A gripper's base plate is screwed to a robot's tool flange and must come back to the same centre each time it is changed. Both parts have a round recess and neither has a spigot, so we need a loose piece between them.

From the joint face: the flange's recess is 63 mm in diameter and 12 mm deep. On its floor stand eight screw heads, 10 mm across and 6 mm high, on a 44 mm circle. The plate's recess is 63 mm in diameter and 5 mm deep. The flange is nickel-plated steel and the plate is aluminium. A separate dowel sets the angle, and six M8 screws carry the load by clamping the faces together. The joint gets rain and salt and must still come apart by hand after a year. Quantity: 40 a year.

The screws carry the load, so this piece only centres. A ring does it, since the middle must stay open for the screw heads. They reach out to 54 mm across, and a bore of 56 mm clears them by 1 mm all round. That leaves a wall of about 3.5 mm.

Outside it is 62.96 mm, which slides into both recesses with 0.04 mm of play. It is 16.8 mm long. Standing on the flange's floor, it reaches 4.8 mm into the plate's 5 mm, so the faces close before the ring can touch bottom. Chamfers of 0.6 mm at both ends help it to start.

A rusted ring would lock the two parts together, so it is of stainless steel, which needs no coating that could wear off and open the fit. I chose 316: 303 machines more easily, but its sulphur lets salt pit it. Even with 316, salt water between stainless steel and aluminium eats the plate, and the oxide would jam a gap of 0.02 mm a side. So the ring and both recesses are coated with waterproof grease each time the plate is fitted.

The part in CadQuery (millimetres):

```python
"""Centring ring, of stainless steel 316, fitted with waterproof grease. It stands on the flange's floor at z = 0; the joint face is at z = 12, and the plate lies above it."""

import cadquery as cq

PLAY = 0.04  # comes off a spigot or a sliding shaft
FLANGE_THICK = 22
FLANGE_FLOOR = 10
FLANGE_PILOT = 63
CENTRING_LENGTH = FLANGE_THICK - FLANGE_FLOOR + 4.8
CENTRING_RING = [
    (31, 0),
    ((FLANGE_PILOT - PLAY) / 2, 0.6),
    ((FLANGE_PILOT - PLAY) / 2, CENTRING_LENGTH - 0.6),
    (31, CENTRING_LENGTH),
    (28, CENTRING_LENGTH),
    (28, 0),
]

centre = cq.Workplane("XZ").polyline(CENTRING_RING).close().revolve(360, (0, 0), (0, 1))

result = centre
```
